Design the nut that holds a soft finger's rubber root to its air manifold, and lets the air into the finger. Height 0 is the underside of the rubber lip under load; up is toward the manifold.

- Rubber pocket below 0: hexagon 13.7 across flats, 15.3 over corners, down to -3.5, the lower part tapering at 45 degrees to 11. The nut enters from above, through a throat 12.4 x 11.8.
- Manifold bore above 0: 8.2 across. Its first 2.8 mm widen to 9.8 between six ribs of radius 2.8, centred on a 13.7 circle, midway between the hexagon's corners.
- An M3 screw with 7 mm of thread comes from above. Its 4 mm shoulder must stop on metal at 5.5.
- Tightening: 0.3 N m, plus up to 0.43 for a locking patch. Rubber can't hold this.
- Finger's pull: 27 N.
- Air at 1 bar, wet cleaning, 900 a year.

Hexagon bar of 14 mm gives the flange its flats without milling, so I turn the piece from 303 stainless, which cuts freely and stands wet cleaning. The corners are turned to 15.6, and a 45 degree nose, 11 at its end, enters the throat.

The torque goes into the manifold through a six-lobed key at the foot of the stem, 9.4 across and 2.5 high, with 0.2 mm of play. Above it the stem is 7.6, clear of the bore, and ends at 5.5 as the shoulder's stop.

The M3 thread runs through all 9 mm. Three 1.2 mm air holes lie on a 5.4 circle, just outside the shoulder, with 0.6 mm of steel to the thread and 0.5 to the outside. That leaves 35 mm² in the stem; 0.3 N m pulls with about 500 N, or 14 MPa. A 0.5 mm radius joins stem and key.

The model, in CadQuery:

```python
"""Root insert. The nut inside the finger's rubber root: its solid flange lies behind the lip, and its thread and three air holes run through stem and flange.

It stands on its nose: z = 0 here is -3.5 in the brief, and the brief's height 0 is the flange's top, at z = 3.5.
STEM_TOP and FLANGE_TOP count from the fingertip; only their difference, the stem's length, is used.
"""

import cadquery as cq

STEM_D, STEM_TOP = 7.6, 76
STEM_R = 0.5  # where the stem grows out of its key
KEY_LOBES, KEY_D, KEY_CORE_D, KEY_H, FLUTE_R = 6, 9.4, 7.7, 2.5, 3
FLUTE_PCD, FLUTE_START = KEY_CORE_D + 2 * FLUTE_R, 180 / KEY_LOBES
AIR_HOLES, AIR_START = 3, -90
AIR_D, AIR_PCD = 1.2, 5.4
FLANGE_AF, FLANGE_D, FLANGE_TOP, FLANGE_T = 14, 15.6, 70.5, 1.2  # the hexagon of the bar clocks it in the rubber pocket, any of six ways round
NOSE_H = 2.3  # 45 degree lead-in, whose end is smaller than the throat
NOSE_D = FLANGE_D - 2 * NOSE_H
FLANGE_H, STEM_L = NOSE_H + FLANGE_T, STEM_TOP - FLANGE_TOP
INSERT_L = FLANGE_H + STEM_L
BREAK = 0.3
M3 = 3


def flange(height):
    """The root insert's hexagon, with its corners turned off and its conical nose on z = 0."""
    hexagon = (
        cq.Workplane("XY")
        .polygon(6, FLANGE_AF, circumscribed=True)
        .extrude(height)
        .rotate((0, 0, 0), (0, 0, 1), 30)
    )
    return (
        cq.Workplane("XZ")
        .polyline([(0, 0), (NOSE_D / 2, 0), (FLANGE_D / 2, NOSE_H), (FLANGE_D / 2, height), (0, height)])
        .close()
        .revolve(360, (0, 0), (0, 1))
        .intersect(hexagon)
    )


key = cq.Workplane("XY").circle(KEY_D / 2).extrude(FLANGE_H + KEY_H).faces(">Z").edges().chamfer(BREAK)
stem = cq.Workplane("XY").circle(STEM_D / 2).extrude(INSERT_L)
flutes = (
    cq.Workplane("XY", origin=(0, 0, FLANGE_H))
    .polarArray(FLUTE_PCD / 2, FLUTE_START, 360, KEY_LOBES)
    .circle(FLUTE_R)
    .extrude(STEM_L)
)

body = (
    key.union(stem)
    .faces("|Z").faces(">Z[-2]").edges(cq.selectors.RadiusNthSelector(0)).fillet(STEM_R)
    .faces(">Z").edges().chamfer(BREAK)
    .union(flange(FLANGE_H))
    .cut(flutes)
)

result = (
    body.faces(">Z").workplane(origin=(0, 0, INSERT_L))
    .hole(M3)
    .polarArray(AIR_PCD / 2, AIR_START, 360, AIR_HOLES)
    .hole(AIR_D)
)
```
